Passengers on a small driverless bus ride for ten minutes or so and nobody is on board to look after the seats. This is what they sit on.

- It is fixed on a flat steel pan, 545 mm from front edge to the fold of the backrest and 488 mm wide, 393 mm above the floor.
- The unloaded seat surface should be 460 to 500 mm above the floor.
- Belt anchors stand on the pan 330 mm behind its front edge. They take up everything beyond 222 mm either side of the middle.
- One person, 900 N.
- It is wiped down daily and gets wet clothes, bags and shoes.

Output: 700 a year.

Daily wiping and wet clothes rule out sewn covers with seams. Self-skinning foam comes out of the mould with a closed skin and needs no cover, and 700 a year keeps one mould in use.

The block is 95 mm thick, which puts the surface 488 mm above the floor. It is 470 mm deep and 440 mm wide, so its sides stay 2 mm inside the belt anchors. Towards the backrest it narrows to 380 mm. Under 900 N the mean pressure is about 900 / 0.2 m² = 4.5 kPa.

The sides lean in by 5° so that it leaves the mould. The corners are rounded by 60 mm in plan, and the top edge by 35 mm, where the thighs cross it. The underside is flat and is glued all over to the pan, which leaves no fasteners to feel or to tamper with.

CAD program (FreeCAD, mm):

```python
"""Seat cushion. The origin lies on the pan, midway across it and 240 mm behind its front edge; +X points to the backrest."""

import math

import FreeCAD as App
import Part
from FreeCAD import Vector

SEAT_W = 440


def shape(points, radius, inset, z):
    """Outline with rounded corners, moved inwards by inset, at height z."""
    arcs = []
    for i, p in enumerate(points):
        n1 = (p - points[i - 1]).cross(Vector(0, 0, 1)).normalize()
        n2 = (points[(i + 1) % len(points)] - p).cross(Vector(0, 0, 1)).normalize()
        centre = p - (n1 + n2) * (radius / (1 + n1.dot(n2))) + Vector(0, 0, z)
        r = radius - inset
        middle = (n1 + n2).normalize()
        arcs.append(Part.Arc(centre + n1 * r, centre + middle * r, centre + n2 * r))

    edges = []
    for i, arc in enumerate(arcs):
        following = arcs[(i + 1) % len(arcs)]
        edges.append(arc.toShape())
        edges.append(Part.LineSegment(arc.EndPoint, following.StartPoint).toShape())
    return Part.Wire(edges)


points = [
    Vector(-235, -SEAT_W / 2, 0),
    Vector(100, -SEAT_W / 2, 0),
    Vector(235, -190, 0),
    Vector(235, 190, 0),
    Vector(100, SEAT_W / 2, 0),
    Vector(-235, SEAT_W / 2, 0),
]

bottom = shape(points, 60, 0, 0)
top = shape(points, 60, 95 * math.tan(math.radians(5)), 95)
part = Part.makeLoft([bottom, top], True, True)
part = part.makeFillet(35, [e for e in part.Edges if e.CenterOfMass.z > 94.9])

result = part
Part.show(result)
```
